- Job: joins the push rod of a spring balancer to a pin in a robot's arm.
- Datum: axis of the pin.
- On the pin: a needle bearing 30 × 40 × 20 mm, with a seal 30 × 40 × 4 on each side.
- Rod: 30 mm across, its shoulder 59 mm from the pin's axis, with an M16 threaded end 20 mm long.
- Room along the pin: 32 mm, between a boss and the pin's head.
- Load: 17 kN, always pushing; the eye swings on the pin with every move of the arm, by about 140° over the arm's whole range.
- Abrasive dust; the bearing has to be greased in place.
- One a robot, 600 a year.

The load only pushes, so the rod's shoulder can press on a flat and the thread merely keeps the rod in place. The shoulder bears on about 410 mm², which makes 41 MPa; C45 needs no hardening for that.

The eye is a plain disc, 96 mm across and 30 thick, turned from bar. Boring it 14 mm off centre puts the metal where the rod screws in: 10 mm stays between the end of the tapped hole and the bearing, and 14 mm behind the bearing. A forged eye would save some weight but need a die.

The 30 mm width holds bearing and seals, 28 mm together, and leaves 2 mm of the room along the pin. The bore of 39.98 mm grips the bearing. A seal is pressed in from each side, and a sharp edge would shave its rubber rim, which is about 0.25 mm oversize; so both ends of the bore have a 0.8 mm chamfer, which opens them to 41.6 mm. An M6 grease nipple sits opposite the rod, with a 3 mm way to the needles. The surface is blackened.

The model, in build123d:

```python
"""Balancer eye. The origin is the centre of the disc's lower face; the pin's axis is parallel to Z at x = -14, and the rod screws in from +X."""

import math
from typing import NamedTuple
from build123d import *

def corners(length, width, about=(0, 0)):
    return [(about[0] + a * length / 2, about[1] + b * width / 2) for a, b in ((1, 1), (-1, 1), (-1, -1), (1, -1))]


def disc(bore, outside, width, edge=0.5):
    return [(bore, 0, edge * bool(bore)), (outside, 0, edge), (outside, width, edge), (bore, width, edge * bool(bore))]


def seat(bearing):
    """The N7 bore that a cup, or the ring of a roller or needle bearing, is pressed into."""
    return round(bearing[1] - (0.02 if bearing[1] <= 50 else 0.03 if bearing[1] <= 180 else 0.04), 2)


STOCK = 3
LEAD_IN = 0.8
PITCH = {4: 0.7, 5: 0.8, 6: 1, 8: 1.25, 10: 1.5, 12: 1.75, 16: 2, 20: 2.5}
NK3020 = (30, 40, 20)
EYE_NECK = 59
EYE_OFFSET = 14
BALANCER_EYE = disc(0, 96, 30, 1)
X, Y, Z = Vector(1, 0, 0), Vector(0, 1, 0), Vector(0, 0, 1)
VIEW = {"x": Plane.YZ, "y": Plane.XZ, "z": Plane.XY}  # outlines across x are (y, z), across y (x, z), across z (x, y)


def place(origin, z_dir, x_dir=None):
    return Plane(origin, x_dir=x_dir, z_dir=z_dir).location


def spots(way, level, points=((0, 0),), within=Location()):
    """Places on the face that looks toward `way` ("+z", "-y", ...), each with its Z out of the work."""
    axis, sign = way[1], 1 if way[0] == "+" else -1
    normal = {"x": X, "y": Y, "z": Z}[axis]
    return [within * place(VIEW[axis].from_local_coords(tuple(p)) + normal * level, normal * sign, VIEW[axis].x_dir) for p in points]


def rounded(points):
    """The polygon through (x, y, r), each corner rounded by its r."""
    if sum(a[0] * b[1] - a[1] * b[0] for a, b in zip(points, points[1:] + points[:1])) < 0:
        points = points[::-1]
    with BuildSketch() as outline:
        Polygon(*[p[:2] for p in points], align=None)
        for x, y, r in points:
            if r:
                fillet(outline.vertices().sort_by_distance((x, y, 0))[0], r)
    return outline.face()


def oblong(length, width, r, about=(0, 0)):
    return rounded([(*p, r) for p in corners(length, width, about)])


def contour(profile):
    """A turned section as (radius, height) points, with its chamfers."""
    points, out = [Vector(p[0] / 2, p[1]) for p in profile], []
    for k, (p, given) in enumerate(zip(points, profile)):
        size = given[2] if len(given) > 2 else 0
        out += [p + (q - p).normalized() * size for q in (points[k - 1], points[(k + 1) % len(points)])] if size else [p]
    return [(p.X, p.Y) for p in out]


def half_section(profile):
    return Face(Wire.make_polygon([(r, 0, z) for r, z in contour(profile)]))


def turned(profile, at=Location()):
    with BuildPart() as body:
        revolve(half_section(profile), Axis.Z)
    return body.part.moved(at)


class Holes(NamedTuple):
    """Drilled holes; kind: "plain", "fixture", "countersunk", "reamed", "tapped" (blind) or "tapped through"; sink: a counterbore (d, depth, height cleared above)."""
    at: list
    d: float
    depth: float
    kind: str = "plain"
    sink: tuple = None
    fine_pitch: float = None

    @property
    def heads(self):
        return [p * Pos(0, 0, -self.sink[1] if self.sink else 0) for p in self.at]

    def solids(self):
        wide, deep, above = self.sink or (self.d, 0, 0)
        cone = (wide - self.d) / 2 * math.tan(math.radians({"fixture": 31, "countersunk": 45}.get(self.kind, 0)))
        top = [(0, above), (wide, above), (wide, -deep), (self.d, -deep - cone)] if self.sink else [(0, 0), (self.d, 0)]
        core, end = (self.d - PITCH[self.d], self.depth + 3 * PITCH[self.d]) if self.kind == "tapped" else (0, self.depth)
        tool = turned([*top, (self.d, -self.depth), *([(core, -self.depth), (core, -end)] if core else []), (0, -end)])
        return [tool.moved(p) for p in self.at]


class Bore(NamedTuple):
    """A round seat with a lead-in, opened from the cored diameter; fit: "bearing", "seal" or None."""
    at: list
    d: float
    depth: float
    cored: float = 0
    fit: str = "bearing"
    above: float = 0

    def solids(self):
        mouth = [(self.d + 2 * LEAD_IN, 0), (self.d, -LEAD_IN)] if self.fit and not self.above else [(self.d, self.above)]
        tool = turned([(0, self.above), *mouth, (self.d, -self.depth), (0, -self.depth)])
        return [tool.moved(p) for p in self.at]


class Milled(NamedTuple):
    """A flat: what stands within the outline, up to the height above it, is milled away. Without a cutter's diameter it is open all round."""
    at: list
    outline: Face
    height: float = STOCK
    cutter: float = None

    def solids(self):
        return [Solid.extrude(self.outline, Z * self.height).moved(p) for p in self.at]


def tapped(at, size, depth, sink=None):
    return Holes(at, size, depth, "tapped", sink)


def machine(cuts):
    for cut in cuts.values():
        add(cut.solids(), mode=Mode.SUBTRACT)


BALANCER_EYE_CUTS = dict(
    bearing_seat=Bore(spots("+z", 30, [(-EYE_OFFSET, 0)]), seat(NK3020), 30.5),
    lower_lead_in=Bore(spots("-z", 0, [(-EYE_OFFSET, 0)]), seat(NK3020), 1, fit="seal"),  # the second seal goes in from this side
    rod_face=Milled(spots("+x", EYE_NECK - EYE_OFFSET, [(0, 15)]), oblong(40, 34, 1)),
    rod_thread=tapped(spots("+x", EYE_NECK - EYE_OFFSET, [(0, 15)]), 16, 23),
    nipple=tapped(spots("-x", -47.5, [(0, 15)]), 6, 7, (10, 0, 1)),
    grease_way=Holes(spots("-x", -40, [(0, 15)]), 3, 7))
profile = BALANCER_EYE
cuts = BALANCER_EYE_CUTS

with BuildPart() as piece:
    revolve(half_section(profile), Axis.Z)
    machine(cuts)

result = piece.part
```
